Design the battery bay that hangs under a toy quadcopter's frame. Datum: craft centre, +x forward, +y left, z = 0 at the frame's underside.

- Battery: 32 x 20 x 9, centred at x = 3, top at z = 0. Its leads leave at the rear. It drops out downward for every charge.
- A mated plug, 12 x 6 x 4, lies across the bay at x = -17.4.
- Two 5 mm round sensors look down at y = ±20.5, with lens tips at z -10.3 (left) and -14.3 (right).
- Frame screws, 1.4 mm, on the x and y axes at 27 from the centre.
- The door meets the housing at z -10.6 and slides 1.8 forward to close. Four hook toes start at x = -6.15 and 9.85, at y ±10.65 to ±12.05, undersides at z -9.4.
- The door's M1.6 screw stands at (-10, 16.2), thread from z -7.2 to -4.5. A sleeve of the door, 5.2 across, surrounds it up to z -7.2.
- 1.5 m falls; 200,000 a year.

The bay must place a soft pouch, leave its leads free and survive a door that is opened for every charge. It is moulded in ABS with 1 mm walls, 44 x 26.4 mm at the door and slightly wider at the frame, so it leaves the mould without slides.

Ribs 1.2 mm wide hold the cell with 0.4 mm of play at the sides, front and rear. The two rear ribs stop 8.4 mm from the middle, so the leads pass between them.

Each side has a rib at x = 14 and one at x = -11, where the wall is whole and the door's hooks pass clear. At x = -2 the second would stand in the mouth of a sensor channel, which opens the bay's wall above z -8.3, so its upper 3.8 mm would have nothing behind them. In a 1.5 m fall on the side, stopped over 5 mm, the 12.5 g cell would press on it with about 25 N. That would put some 65 MPa on its 1.2 x 2.3 mm root, and ABS yields near 40. At x = -11 it takes about 16 N, and the rib at x = 14 takes 21 N. Both pass their load straight into the wall, which is 10.6 mm high, 1 mm thick and held some 18 mm apart by the channel and the bay's end. At x = 14, 21 N bends it to some 30 MPa if both ends are held rigid, but to some 53 MPa if they can turn. The truth lies between, so this wall may still yield. Drop the first mouldings on each side from 1.5 m with a cell in the bay, and thicken the wall outside these ribs if it whitens or stays bent.

Four lugs, 2 x 1.4 x 1 mm, carry the door's hooks. The door screw would soon strip a thread cut in plastic. A boss beside the left wall therefore has a 2.3 mm hole for a brass insert of 2.6 mm over its knurl, melted in.

Each sensor has a 7.6 mm wide channel outside the bay, with a 5.2 mm window in its floor. Four ears, 1 mm thick, take the frame screws.

The model, in CadQuery:

```python
"""Belly housing. Heights count from the ground here: the frame's underside, z = 0 in the brief, is at z = 26.3."""

import math
import cadquery as cq

ABS_WALL = 0.9
DRAFT = 1
LEAN = math.tan(math.radians(DRAFT))
PLAY = 0.15  # between mouldings
LEAD_IN = 0.3
Z_SEAM = 26.3
CLEAR_D = 1.6
BELLY_SCREW_R = 27
BELLY_L = 44
BELLY_W = 26.4
BELLY_R = 7
Z_DOOR_SEAM = 15.7
BELLY_WALL, EAR_W, CELL_RIB, CELL_PLAY = 1, 4.2, 1.2, 0.4
EYE_Y, EYE_D, CHANNEL_W, CHANNEL_R, Z_CHANNEL = 20.5, 5, 7.6, 1.2, 17  # channels for the T-1 3/4 parts that look down
BULGE, BULGE_D = (-13.5, -12.3), 3.6
DOOR_SCREW, DOOR_BOSS_D = (-10, 16.2), 5.4  # in an ear beside the left wall
DOOR_NECK_L = 4.3
INSERT_HOLE_D = 2.3
LUG_XS = (-6, 10)
LUG_L = 2
LUG_W = 1.4
CELL_L, CELL_W, CELL_H, CELL_X = 32, 20, 9, 3  # pouch 902030 with its protection board
Z_CELL = Z_SEAM - CELL_H
CELL_STOP_Y = 8.4  # the rear ribs end here, clear of the leads' way in and out


def level(z):
    return cq.Workplane("XY", origin=(0, 0, z))


def turned_body(profile):
    """A body of revolution about Z from (radius, z) corners."""
    return cq.Workplane("XZ").polyline(profile).close().revolve(360, (0, 0, 0), (0, 1, 0))


def post(d, z_root, z_tip):
    """A round boss that narrows by the draft from its root to d at its tip."""
    return turned_body([(0, z_root), (d / 2 + abs(z_tip - z_root) * LEAN, z_root), (d / 2, z_tip), (0, z_tip)])


def rounded_section(length, width, r, z):
    """A rounded rectangle at height z."""
    return cq.Sketch().rect(length, width).vertices().fillet(r).moved(cq.Location(cq.Vector(0, 0, z)))


def tub(inset, z0, z1):
    """The belly's rounded box, widening upward."""
    sections = []
    for z in (z0, z1):
        grow = (z - Z_DOOR_SEAM) * LEAN - inset
        sections.append(rounded_section(BELLY_L + 2 * grow, BELLY_W + 2 * grow, BELLY_R + grow, z))
    return cq.Workplane("XY").placeSketch(*sections).loft(ruled=True)


def eye_channels(inset):
    """The two sensor channels as one bar across the belly, widening upward."""
    sections = []
    for z in (Z_CHANNEL + inset, Z_SEAM):
        grow = (z - Z_CHANNEL) * LEAN - inset
        sections.append(rounded_section(CHANNEL_W + 2 * grow, 2 * EYE_Y + CHANNEL_W + 2 * grow, CHANNEL_R + grow, z))
    return cq.Workplane("XY").placeSketch(*sections).loft(ruled=True)


BAY_HALF = BELLY_W / 2 - BELLY_WALL
Z_DOOR_SCREW = Z_DOOR_SEAM - ABS_WALL
Z_INSERT = Z_DOOR_SCREW + DOOR_NECK_L


def screw_ear(z_root, z_tip):
    """A boss round the door screw, joined to the left wall over its whole width."""
    r = DOOR_BOSS_D / 2
    reach = DOOR_SCREW[1] - BAY_HALF - BELLY_WALL / 3
    return (
        cq.Workplane("XY", origin=(*DOOR_SCREW, z_root))
        .moveTo(-r, -reach)
        .lineTo(r, -reach)
        .lineTo(r, 0)
        .threePointArc((0, r), (-r, 0))
        .close()
        .extrude(z_tip - z_root, taper=DRAFT)
    )


belly = tub(0, Z_DOOR_SEAM, Z_SEAM).union(eye_channels(0)).cut(eye_channels(BELLY_WALL))

# four ears for the screws
ears = (
    cq.Sketch()
    .slot(2 * BELLY_SCREW_R, EAR_W)
    .slot(2 * BELLY_SCREW_R, EAR_W, angle=90)
    .rect(CHANNEL_W, 2 * EYE_Y + CHANNEL_W - BELLY_WALL, mode="s")
    .rect(BELLY_L - BELLY_WALL, BELLY_W, mode="s")
    .parray(BELLY_SCREW_R, 0, 360, 4)
    .circle(CLEAR_D / 2, mode="s")
    .reset()
)
belly = belly.union(level(Z_SEAM).placeSketch(ears).extrude(-BELLY_WALL))

# a bulge of the right wall
belly = belly.union(post(BULGE_D, Z_SEAM, Z_DOOR_SEAM).translate((*BULGE, 0)))

# the boss of the door's insert
belly = belly.union(screw_ear(Z_SEAM, Z_INSERT))
belly = belly.cut(tub(BELLY_WALL, Z_DOOR_SEAM, Z_SEAM))

# ribs that place the battery; those at its sides have whole wall behind them, clear of the channels and the door's hooks
cell_side, cell_front, cell_rear = CELL_W / 2 + CELL_PLAY, CELL_X + CELL_L / 2 + CELL_PLAY, CELL_X - CELL_L / 2 - CELL_PLAY
wall_y, wall_x = BAY_HALF + BELLY_WALL / 2, BELLY_L / 2 - BELLY_WALL / 2
side_y, rear_y = (cell_side + wall_y) / 2, (CELL_STOP_Y + wall_y) / 2
ribs = (
    level(Z_DOOR_SEAM)
    .pushPoints([(x, y) for x in (-11, 14) for y in (-side_y, side_y)])
    .rect(CELL_RIB, wall_y - cell_side)
    .pushPoints([((cell_front + wall_x) / 2, 0)])
    .rect(wall_x - cell_front, CELL_RIB)
    .pushPoints([(cell_rear - CELL_RIB / 2, y) for y in (-rear_y, rear_y)])
    .rect(CELL_RIB, wall_y - CELL_STOP_Y)
    .extrude(Z_CELL + CELL_H / 2 - Z_DOOR_SEAM, taper=DRAFT / 2)
)
belly = belly.union(ribs)

# lugs for the door's hooks
lug_y = BAY_HALF - (LUG_W - PLAY) / 2
lugs = (
    level(Z_DOOR_SEAM)
    .pushPoints([(x + LUG_L / 2, y) for x in LUG_XS for y in (-lug_y, lug_y)])
    .rect(LUG_L, LUG_W + PLAY)
    .extrude(BELLY_WALL)
)
belly = belly.union(lugs)

# the insert's hole, 0.3 under its knurl
r, lead = INSERT_HOLE_D / 2, LEAD_IN / 2
insert_hole = turned_body(
    [(0, Z_INSERT), (r + lead, Z_INSERT), (r, Z_INSERT + lead), (r - (Z_SEAM - Z_INSERT) * LEAN / 2, Z_SEAM), (0, Z_SEAM)]
)
belly = belly.cut(insert_hole.translate((*DOOR_SCREW, 0)))

# windows of the downward sensors
windows = level(Z_CHANNEL).pushPoints([(0, -EYE_Y), (0, EYE_Y)]).circle(EYE_D / 2 + 0.1).extrude(BELLY_WALL)
belly = belly.cut(windows)

result = belly
```
